- Holds the main circuit board behind the spine of a robot's torso.
- Datum: the board's centre, projected on the spine's rear face.
- Spine: upright steel tube, 30 x 30 x 1.5 mm, corner radius 3, running past the datum above and below. It is part of a welded frame, which is powder coated afterwards.
- Board: 130 wide x 100 high, with holes at 60 to each side and 45 above and below. It stands on four 10 mm spacers with M3 studs 6 long.
- The board comes off to the rear with a screwdriver; the carrier stays.
- Load: up to 30 N at one corner, when a plug is pushed in.
- Dry, inside a closed shell.
- One per robot, 50 a year.

The spine is a welded steel tube, so a steel plate welded to it is the simplest seat: no screws, and no holes in the tube. I cut it by laser from 3 mm S235.

Only the four corners and the weld need metal. The plate is therefore an upright strip 22 mm wide and 100 high, with two cross strips 134 x 14 mm at the board's rows of holes. The upright is narrower than the 30 mm tube, so the weld has tube to run along on both sides.

A 30 N push at a corner bends a cross strip over 49 mm. With 14 x 3²/6 = 21 mm³ that is 70 MPa, well below the yield of 235.

The spacers screw into four M3 threads in the plate. These are cut after welding and coating, so that heat, spatter and powder can't spoil them.

CAD program (build123d, mm):

```python
"""Board carrier, drawn lying on the spine's face: from the datum, y points up the spine and z to the rear."""

from build123d import *

BOARD_MARGIN = 5
POST = 30
MAIN_BOARD = (130, 100)
CARRIER = 3


def grid(width, depth, x=0, y=0):
    """The corners of a rectangle about x, y."""
    return [(x + i * width / 2, y + k * depth / 2) for i in (-1, 1) for k in (-1, 1)]


SIDES = (1, -1)  # upper, lower


def board_holes(size, x=0, y=0):
    return grid(size[0] - 2 * BOARD_MARGIN, size[1] - 2 * BOARD_MARGIN, x, y)


def holes(d, places):
    """Round holes in the sketch in hand."""
    with Locations(*places):
        Circle(d / 2, mode=Mode.SUBTRACT)


width, height = MAIN_BOARD
with BuildPart() as carrier:
    with BuildSketch() as plate:
        Rectangle(POST - 8, height)
        with Locations(*((0, s * (height / 2 - BOARD_MARGIN)) for s in SIDES)):
            RectangleRounded(width + 4, 14, 4)
        holes(3, board_holes(MAIN_BOARD))
    extrude(amount=CARRIER)

result = carrier.part
```
